We need the lower bearing for a micro servo's output spindle. Heights are in mm from the deck's upper face, on the spindle's axis.

The deck has a 2.5 H7 hole, 2.0 deep and chamfered 0.1 at the top. A sensor's spigot fills its lowest 0.5. The steel spindle's pivot is 1.21 and widens through a 45 degree cone, from height 0.56, to 1.56 at 0.73. A gear runs loose on the spindle above. Its 2.2 heel stands on your part at height 0.75 and must be kept roughly central while the spindle is out. Its wheel passes over at 1.15. Another wheel, between heights 0.2 and 0.9, comes within 1.83 of the axis.

The spindle pushes down with 50 N and sideways with 44 N, and turns at 83 rpm in grease. The gear on top turns at 1,120 rpm. Quantity is 20,000 a year.

Slow turning under high pressure in grease suits phosphor bronze against a steel spindle. The bush is turned in one chucking, so cup, cone seat, bore and shank run true to each other.

The 1.25 bore is about 1.98 long below the cone, so the side load gives 44 / (1.21 x 1.98) = 18 MPa. A 90 degree countersink, 1.6 across, takes the push: 50 N over 0.68 mm² is 73 MPa.

The shank is 2.53 for a press in the deck. At 1.4 long it stops 0.1 short of the sensor's spigot. A 3.2 flange carries the push into the deck and clears the nearby wheel by 0.23.

The flange's top holds a cup 2.4 across and 0.25 deep. It keeps the gear's heel within 0.1 of centre until the spindle is in. The rim ends at height 1.0, which leaves 0.15 under the wheel.

The part in build123d (millimetres):

```python
"""Output bush. The flange's underside is at z = 0; the spindle's cone stands in the countersink of the cup."""

from build123d import *

DECK_Z = 16.4
FIRST_FACE = 0.7
GAP = 0.25
BREAK = 0.1
SEAT_PRESS = 0.03
SECOND_BORE = 1.6
SHIM_T = 0.2
TRAY_Z = DECK_Z - 0.2  # the floor under the gears
FIRST_Z = TRAY_Z + SHIM_T
SECOND_Z = FIRST_Z + FIRST_FACE + GAP
HEEL_H = 0.4
BUSH_BORE, BUSH_D, BUSH_LENGTH, BUSH_FLANGE, CUP_D, CUP_DEPTH = 1.25, 2.5, 1.4, 3.2, 2.4, 0.25
CUP_Z = SECOND_Z - HEEL_H
UP = (Align.CENTER, Align.CENTER, Align.MIN)

r, floor = (BUSH_D + SEAT_PRESS) / 2, CUP_Z - TRAY_Z
with BuildPart() as bush:
    with BuildSketch(Plane.XZ):
        Polygon((0, -BUSH_LENGTH), (r - BREAK, -BUSH_LENGTH), (r, 2 * BREAK - BUSH_LENGTH), (r, 0), (BUSH_FLANGE / 2, 0),
                (BUSH_FLANGE / 2, floor + CUP_DEPTH), (0, floor + CUP_DEPTH), align=None)
    revolve()
    with Locations((0, 0, floor)):
        Cylinder(CUP_D / 2, CUP_DEPTH, align=UP, mode=Mode.SUBTRACT)
        CounterSinkHole(BUSH_BORE / 2, SECOND_BORE / 2, counter_sink_angle=90)

result = bush.part
```
